The right side of a solvent filling cabinet stands between front and rear walls whose inner faces lie at y = 10 and 1090 mm, and reaches from z = 90 to 1900 mm. Inside it, 10 mm sheets join at z = 150 (floor), 930 (shelf) and 1890 (roof), and a frame of such sheet, 930 x 840 mm outside, surrounds the upper of two door openings; mounting plates of 780 x 740 mm and 600 x 420 mm must pass in at (525, 1395) and (525, 548). Each opening gets a pair of doors, up to 3.3 kg and 447 mm wide each, on surface hinges with axes 898 mm apart, set 590 mm apart in height above and 444 mm below, whose 7 mm leaves take M5 x 16 countersunk screws 23 mm outside the axis and 44 mm apart; 20 walls are needed a year.

Two mounting plates have to go in through this wall, and what remains must carry four doors and a shelf. I mill it from 10 mm polypropylene sheet, which can be hot-gas welded to the sheets around it.

It is 1086 mm wide: the 1080 mm between the walls, and 3 mm at each end to stand in their rebates. Grooves 3 mm deep on the inner face locate floor, shelf, roof and the frame round the upper opening.

The openings are 900 x 810 mm and 900 x 664 mm. The larger plate passes with 60 mm to spare at each side and 35 mm above and below. A band 110 mm high stays between them, with the shelf in its middle.

The hinge screws go into threads in the sheet. Of their 16 mm, 9 mm lie in the wall, so they end 1 mm short of its inner face. A door's weight pulls on its upper hinge with at most 32 N x 224 / 444 = 16 N.

CAD program (CadQuery, mm):

```python
"""Right wall."""

import cadquery as cq

SIDES = (-1, 1)
DEPTH, HEIGHT, SKIRT_Z = 1100, 1900, 90
WALL = 10
CORNER_R = 6
INNER_REAR, CEILING = DEPTH - WALL, HEIGHT - WALL
SHELF_Z = 930
GROOVE, GROOVE_PLAY = 3, 0.2  # a sheet's edge stands in a groove of the next while they are welded
EDGE, EDGE_REAR = WALL - GROOVE, INNER_REAR + GROOVE
TUBE = 50
FRAME_Z = 100
FLOOR_Z = FRAME_Z + TUBE
DOOR_SPAN, DOOR_Y, DOOR_GAP = 900, 525, 2
UPPER_DOOR, LOWER_DOOR = (1395, 810), (548, 664)  # the opening's middle and height
HINGE_INSET = 110
DOOR_HINGE = dict(screw=5, screw_at=(23, 22))
BAY_RIM = (DOOR_SPAN + 30, UPPER_DOOR[1] + 30)
HINGE_SPAN = DOOR_SPAN - DOOR_GAP


def hinge_holes(hinge, heights, side):
    """The screws of the leaves to the left (-1) or right (1) of the hinges' axis, from that axis."""
    across, along = hinge["screw_at"]
    return [(side * across, z + s * along) for z in heights for s in SIDES]


def door_hinge_heights(height):
    return [s * (height / 2 - HINGE_INSET) for s in SIDES]


wall = (
    cq.Workplane("YZ")
    .moveTo((EDGE + EDGE_REAR) / 2, (SKIRT_Z + HEIGHT) / 2)
    .rect(EDGE_REAR - EDGE, HEIGHT - SKIRT_Z)
    .extrude(WALL)
)

for z, height in (UPPER_DOOR, LOWER_DOOR):
    opening = (
        cq.Workplane("YZ", origin=(0, DOOR_Y, z))
        .rect(DOOR_SPAN, height)
        .extrude(WALL)
        .edges("|X")
        .fillet(CORNER_R)
    )
    screws = [
        (DOOR_Y + s * HINGE_SPAN / 2 + u, z + v)
        for s in SIDES
        for u, v in hinge_holes(DOOR_HINGE, door_hinge_heights(height), s)
    ]
    wall = wall.cut(opening).pushPoints(screws).circle(DOOR_HINGE["screw"] / 2).cutBlind(WALL)

# The grooves of the floor, the shelf and the roof; the one along the top edge is a rebate
groove_w = WALL + GROOVE_PLAY
wall = (
    wall.pushPoints([(DEPTH / 2, z + WALL / 2) for z in (FLOOR_Z, SHELF_Z, CEILING)])
    .rect(DEPTH, groove_w)
    .cutBlind(GROOVE)
)

# The grooves of the frame around the upper opening: level, then upright
rim_w, rim_h = BAY_RIM
wall = (
    wall.pushPoints([(DOOR_Y, UPPER_DOOR[0] + s * (rim_h - WALL) / 2) for s in SIDES])
    .slot2D(rim_w + groove_w, groove_w)
    .cutBlind(GROOVE)
    .pushPoints([(DOOR_Y + s * (rim_w - WALL) / 2, UPPER_DOOR[0]) for s in SIDES])
    .rect(groove_w, rim_h - WALL)
    .cutBlind(GROOVE)
)

result = wall
```
